A 3 t forklift needs about 2,000 kg of ballast at its tail. Four steel slabs give some 1,250 kg. Design the piece that covers them, adds the rest and takes the knocks. x runs forward from the drive axle, z up from the floor.

- Seat: tail plate, top at z 670, to y ±500 and x −1,880. M20 bolts stand 38 above it at (−1,325, ±456) and (−1,845, ±385).
- Slabs: x −1,360 to −1,890, y ±500, but ±300 behind −1,810. Tops fall from z 1,233 to 1,206.
- Radiator in the front opening: y ±346 with hoses, up to z 1,000. Its air leaves rearward, 500 wide, z 740 to 990. The exhaust's tail pipe, 45 across, leaves with it at y −195, z 770.
- Frame sides: y ±392 to ±404, up to z 900. Radiator's filler neck: y 250 to 294, ahead of x −1,308.
- Tank sides at y ±565 reach back to x −1,455, below z 737.
- Rear tyres underneath: up to z 638 when their axle rocks.
- Intake neck, 50 across, at (−1,468, −270), on top.
- Sensor bracket: two M10 at y ±110, z 1,055, on the back.

Room: x −2,100 to −1,303, y ±650, z to 1,400. A crane sets it down. 150 a year.

The piece is cover, bumper and ballast in one, so I cast it in grey iron in sand. The foundry I plan for pours walls up to 60. Sides, back and roof are therefore 55 thick, which brings the shell to roughly 750 kg. Only the foot differs. Its band starts at z 737 outside, but the core widens only at z 695, so between the two the sides measure 66 and the back 70. That still pours like a wall under 60: the largest ball between the steps is 58 across. At the sides it touches the inner face at y 519 and the steps' corners at y 550, z 695 and y 573, z 737, each 29 from its centre. Below z 695 the sides are 36 and the back 47, and beside the tanks the wall is 34.

The outer walls have 1° of draft and the plan tapers towards the back. The roof is gabled, so rain runs off, and it falls to the rear with the slabs beneath it.

The front is an open arch, 824 wide and up to z 1,015, for radiator, hoses and frame sides. The rear air window is 560 × 250, so it does not throttle the 500 wide stream.

The front bolts enter the 40 thick front wall. At the rear, the wall is not over the bolts, so two feet 45 high stand inside it and take the thread. Two M20 holes on the ridge, down to 42 below it, take the crane's eye bolts without breaking through the roof. The ridge slopes 4° to the rear and 5° to 7° to each side, so on the bare casting an eye bolt's collar would bear on one point and the bolt would bend under the crane's pull. Each hole therefore has a level seat 45 across, milled 4 below the ridge. From the hole to the seat's edge the roof falls 3.1 at most, so the seat is whole all round; that leaves 38 of depth for the eye bolt's 30 of thread.

The model, in FreeCAD:

```python
"""Counterweight."""

import FreeCAD as App
import Part
from FreeCAD import Vector
from math import cos, radians, sin, tan

SIDES = (-1, 1)
UP = Vector(0, 0, 1)
DOWN = Vector(0, 0, -1)
FORE = Vector(1, 0, 0)
DECK_Z = 737
SKIN_Y = 565
SKIN_T = 6
ARCH_X = -1455
TAIL_Z, TAIL_T, TAIL_X, TAIL_Y, SIDE_END = 645, 25, -1880, 500, -1810
WEIGHT_Z, WEIGHT_DRAFT = 642, 1
WEIGHT_PLAN = [(-1305, 575), (-1850, 575), (-1940, 415), (-1990, 180)]
BAND_PLAN = [(ARCH_X - 3, 586), (-1935, 586), (-2005, 180)]
WEIGHT_TOP = [(-1290, 1311, 1281, 1266), (-1425, 1303, 1272, 1224), (-2020, 1261, 1213, 1177)]  # x, then z at the ridge, crease and side
CREASE_Y = 370
CAVE_Y, CAVE_Z, SHELL_T = 412, 1015, 55
ROOM_PLAN = [(-1345, 520, 12), (-1818, 520, 20), (-1888, 395, 20), (-1935, 174, 20)]
BAND_ROOM = [(ARCH_X, 550), (-1893, 550, 20), (-1958, 174, 20)]
EYE_X = (-1480, -1860)
EYE_DEPTH = 42  # below the ridge
EYE_FLAT = (45, 4)  # the milled seat for an eye bolt's collar: across, and below the ridge
AIR_WINDOW = (280, 740, 990)  # half width, sill, lintel
WEIGHT_BOLT_Y = 456
REAR_FOOT = (-1845, 385)
INTAKE = (-1468, -270, 1277)
SHELL_BOLTS = [(x, s * y) for x, y in ((-1325, WEIGHT_BOLT_Y), REAR_FOOT) for s in SIDES]
KIT_BOLTS = [(s * 110, 1055) for s in SIDES]


def level(z):
    """Places (u, v) as (x, y) at height z."""
    return lambda u, v: Vector(u, v, z)


def across(x):
    """Places (u, v) as (y, z) at x."""
    return lambda u, v: Vector(x, u, v)


def both_halves(half):
    """Corners on the +v side of a shape, followed by their mirror images."""
    return [*half, *((u, -v, *r) for u, v, *r in half[::-1] if v)]


def left_and_right(half):
    """Corners on the +u side of a shape, followed by their mirror images."""
    return [*half, *((-u, v, *r) for u, v, *r in half[::-1] if u)]


def outline(corners, place, inset=0):
    """A wire through corners (u, v), or (u, v, radius) where they are rounded.

    An inset moves the wire inwards, if all its corners are rounded.
    """
    points = [Vector(c[0], c[1], 0) for c in corners]
    bends = []
    for i, corner in enumerate(corners):
        point = points[i]
        if len(corner) == 2:
            bends.append([place(point.x, point.y)])
            continue
        radius = corner[2]
        back = (points[i - 1] - point).normalize()
        ahead = (points[(i + 1) % len(points)] - point).normalize()
        half_angle = back.getAngle(ahead) / 2
        inward = (back + ahead).normalize()
        centre = point + inward * (radius / sin(half_angle))
        reach = radius / tan(half_angle)
        arc = [point + back * reach, centre - inward * radius, point + ahead * reach]
        arc = [centre + (p - centre) * ((radius - inset) / radius) for p in arc]
        bends.append([place(p.x, p.y) for p in arc])
    edges = []
    for i, bend in enumerate(bends):
        edges.append(Part.LineSegment(bends[i - 1][-1], bend[0]).toShape())
        if len(bend) == 3:
            edges.append(Part.Arc(*bend).toShape())
    return Part.Wire(edges)


def rounded(width, height, radius, place, centre=(0, 0)):
    u, v = centre
    w, h = width / 2, height / 2
    return outline([(u + a * w, v + b * h, radius) for a, b in ((1, -1), (1, 1), (-1, 1), (-1, -1))], place)


def prism(wire, way):
    return Part.Face(wire).extrude(way)


def drafted(corners, z, height):
    """An upright block whose walls lean inwards by the draft."""
    top = outline(corners, level(z + height), height * tan(radians(WEIGHT_DRAFT)))
    return Part.makeLoft([outline(corners, level(z)), top], True, True)


def block(x, y, z):
    """A box between two values along each axis."""
    spans = (x, y, z)
    return Part.makeBox(*(abs(span[1] - span[0]) for span in spans), Vector(*(min(span) for span in spans)))


def holes(diameter, mouths, way, depth):
    """Holes from each mouth along way."""
    return [Part.makeCylinder(diameter / 2, depth, Vector(*mouth), way) for mouth in mouths]


def under_gables(drop):
    """What lies this far under the counterweight's gabled top."""
    gables = [
        outline(left_and_right([(620, 500), (620, side - (crease - side) / 4 - drop), (CREASE_Y, crease - drop), (0, ridge - drop)]), across(x))
        for x, ridge, crease, side in WEIGHT_TOP
    ]
    return Part.makeLoft(gables, True, True)


def weight_skin():
    """The counterweight's outside: drafted walls, a band at the foot and a gabled top."""
    plan = [(*WEIGHT_PLAN[0], 20), *((*p, 50) for p in WEIGHT_PLAN[1:])]
    walls = drafted(both_halves(plan), WEIGHT_Z, 700).common(under_gables(0))
    band = drafted(both_halves([(*p, 8) for p in BAND_PLAN]), WEIGHT_Z, DECK_Z - WEIGHT_Z)
    return walls.fuse(band).removeSplitter()


def cave(x, length, half):
    """The open arch at the front, in which the radiator stands."""
    return prism(outline(left_and_right([(half, WEIGHT_Z - 60), (half, CAVE_Z, 30)]), across(x)), FORE * length)


def weight_room():
    """What the core keeps free: room for the slabs, the cave's mouth, the air window, the seat on the tail plate and room for the tank skins.."""
    front, (half, sill, lintel), seat = WEIGHT_PLAN[0][0] + 100, AIR_WINDOW, TAIL_Z + TAIL_T
    room = drafted(both_halves(ROOM_PLAN), WEIGHT_Z, 680).common(under_gables(SHELL_T))
    room = room.fuse(prism(outline(both_halves(BAND_ROOM), level(DECK_Z - 42)), DOWN * (DECK_Z - 42 - WEIGHT_Z + 60)))
    for s in SIDES:  # leaves the rear feet
        room = room.cut(prism(rounded(110, 56, 20, level(seat), (REAR_FOOT[0] - 27, s * REAR_FOOT[1])), UP * 45))
    openings = [
        cave(ROOM_PLAN[0][0] - 30, front - ROOM_PLAN[0][0] + 30, CAVE_Y),
        prism(rounded(2 * half, lintel - sill, 40, across(SIDE_END), (0, (sill + lintel) / 2)), FORE * -300),
        block((TAIL_X - 10, front), (-TAIL_Y - 6, TAIL_Y + 6), (WEIGHT_Z - 60, seat)),
        block((ARCH_X - 3, front), (-620, 620), (WEIGHT_Z - 60, seat)),
    ]
    for s in SIDES:
        openings.append(block((ARCH_X - 3, front), (s * (SKIN_Y - SKIN_T - 5), s * 620), (WEIGHT_Z - 60, DECK_Z + 3)))
    for opening in openings:
        room = room.fuse(opening)
    return room.removeSplitter()


def weight_top(x):
    """The height of the ridge, crease and side at x."""
    (x0, *high), (x1, *low) = WEIGHT_TOP[1:]
    return [a + (b - a) * (x - x0) / (x1 - x0) for a, b in zip(high, low)]


def weight_back(z):
    return WEIGHT_PLAN[-1][0] + (z - WEIGHT_Z) * tan(radians(WEIGHT_DRAFT))


part = weight_skin().cut(weight_room())
into_back = Vector(cos(radians(WEIGHT_DRAFT)), 0, -sin(radians(WEIGHT_DRAFT)))
drillings = [
    *holes(20, [(x, y, TAIL_Z + TAIL_T) for x, y in SHELL_BOLTS], UP, 50),
    *holes(20, [(x, 0, weight_top(x)[0] + 1) for x in EYE_X], DOWN, EYE_DEPTH + 1),
    *holes(EYE_FLAT[0], [(x, 0, weight_top(x)[0] + 5) for x in EYE_X], DOWN, EYE_FLAT[1] + 5),  # starts above the ridge, which rises to the front
    *holes(50, [(*INTAKE[:2], INTAKE[2] + 10)], DOWN, 80),
    *holes(10, [(weight_back(z), y, z) for y, z in KIT_BOLTS], into_back, 30),
]
for drilling in drillings:
    part = part.cut(drilling)

result = part
Part.show(result)
```
